Fill the margins above and below the foil in a 400 V reactor coil, so that it stands clear of the core.

From the coil's axis and lower end, in mm:
- Foil: z 8 to 98 in a coil 106 high, wound 15 thick. Inner flats: x ±23.5 (former, y ±42.5), y -62 front and 57.5 rear (x ±12.5); corners R2, joined by arcs bowed 1 outward.
- Wrap: 1 thick, turned over the outer 2 of both ends at inside R2, except at the front.
- Copper bar, 25 wide: rises inside the front flat, bends forward at inside R5, underside z 107.
- Seat and felt: bear on coil and former ends over y ±25; one side only in outer coils.

Load down: 200 N from a cable at y -103.5, 20 N from the coil. Ten years of daily heating to 140 °C. Foil to core: 6.3 mm over surfaces. Yearly need: 12,000.

A solid ring at each foil edge helps carry the coil and keeps the foil 8 mm from the coil's end, against the 6.3 mm asked.

It is insulation wound in with the foil, so it follows the coil's bowed outline without a mould. Varnish then binds the layers.

The ring is 15 mm wide, like the foil's build. Its inner 13 mm stands the full 8 mm high, flush with the wrap's rim, so that seat and felt bear on it. Without the former's help, one side sees 220 / (13 x 50) = 0.34 MPa on average, before the cable's tilt. The outer 2 mm starts 1 mm lower and is rounded to 2 mm, where the wrap turns over.

At the front, a notch 26 mm wide and 4.5 mm deep reaches 2.5 mm into the ring. Without it, the copper bar's bend would run 2 mm into the packing at the top face. The lower ring has no bend to clear, but one shape serves both ends.

The model, in OpenSCAD:

```openscad
// Edge packing, drawn as the upper ring: z = 0 lies on the foil's upper edge, 98 mm above the coil's lower end.
// The lower ring is turned over about the y axis, with its z = 0 on the foil's lower edge, at 8 mm.

$fn = 96;

LIMB_W = 40;
STACK = 77;
COIL_H = 106;
WEDGE_ROOM = 4;
LIMB_PLAY = 0.5;
FORMER_X = LIMB_W / 2 + LIMB_PLAY;
FORMER_Y = STACK / 2 + WEDGE_ROOM;
FORMER_T = 3;
STICK_W = 8;
DUCT = 12;
STICK_PITCH = 17;
STICK_Y = FORMER_Y + FORMER_T + DUCT / 2;
DUCT_Y = STICK_Y + DUCT / 2;
BARRIER_T = 0.5;
FOIL_W = 90;
BUILD = 15;
EYE_R = 2;
MARGIN = (COIL_H - FOIL_W) / 2;
WRAP_T = 1;
WRAP_R = 2;
BAR_W = 25;
BAR_T = 4;
BAR_R = 5;
BAR_RELIEF_W = BAR_W + 1;
START_Y = DUCT_Y + BARRIER_T;
EYE_X = FORMER_X + FORMER_T - EYE_R;
EYE_FRONT = [BAR_W / 2, EYE_R - START_Y - BAR_T];
EYE_REAR = [(STICK_PITCH + STICK_W) / 2, DUCT_Y - EYE_R];
EYE_BOW = 1;  // the foil bows out between them

eps = 0.01;

// Points of an arc from p to q that bows out by sagitta, to the right of the way from p to q.
function sagitta_arc(p, q, sagitta, steps = 16) =
    let (
        chord = norm(q - p),
        along = (q - p) / chord,
        out = [along.y, -along.x],
        r = (chord * chord / 4 + sagitta * sagitta) / (2 * sagitta),
        centre = (p + q) / 2 - out * (r - sagitta),
        half = asin(chord / 2 / r)
    )
    [for (i = [0 : steps])
        let (a = half * (2 * i / steps - 1))
        centre + r * (out * cos(a) + along * sin(a))];

// The outline of the coil after so much build over former, duct sticks and start bar.
module coil_outline(build) {
    side = concat(
        sagitta_arc(EYE_FRONT, [EYE_X, -FORMER_Y], EYE_BOW),
        sagitta_arc([EYE_X, FORMER_Y], EYE_REAR, EYE_BOW)
    );
    offset(r = EYE_R + build)
        polygon(concat(
            side,
            [for (i = [len(side) - 1 : -1 : 0]) [-side[i].x, side[i].y]]
        ));
}

// The full coil outline, with its upper outer edge rounded by WRAP_R.
module rounded_block(height) {
    hull()
        for (a = [0 : 7.5 : 90])
            linear_extrude(height - WRAP_R + WRAP_R * sin(a))
                coil_outline(BUILD - WRAP_R + WRAP_R * cos(a));
}

difference() {
    union() {
        rounded_block(MARGIN - WRAP_T);
        // flush with the wrap's rim, to bear on seat and felt
        linear_extrude(MARGIN)
            coil_outline(BUILD - WRAP_R);
    }
    translate([0, 0, -eps])
        linear_extrude(MARGIN + 2 * eps)
            coil_outline(0);
    // pressed down under the start bar's bend
    translate([0, -START_Y - BAR_T, MARGIN])
        cube([BAR_RELIEF_W, BAR_R, MARGIN + WRAP_T], center = true);
}
```
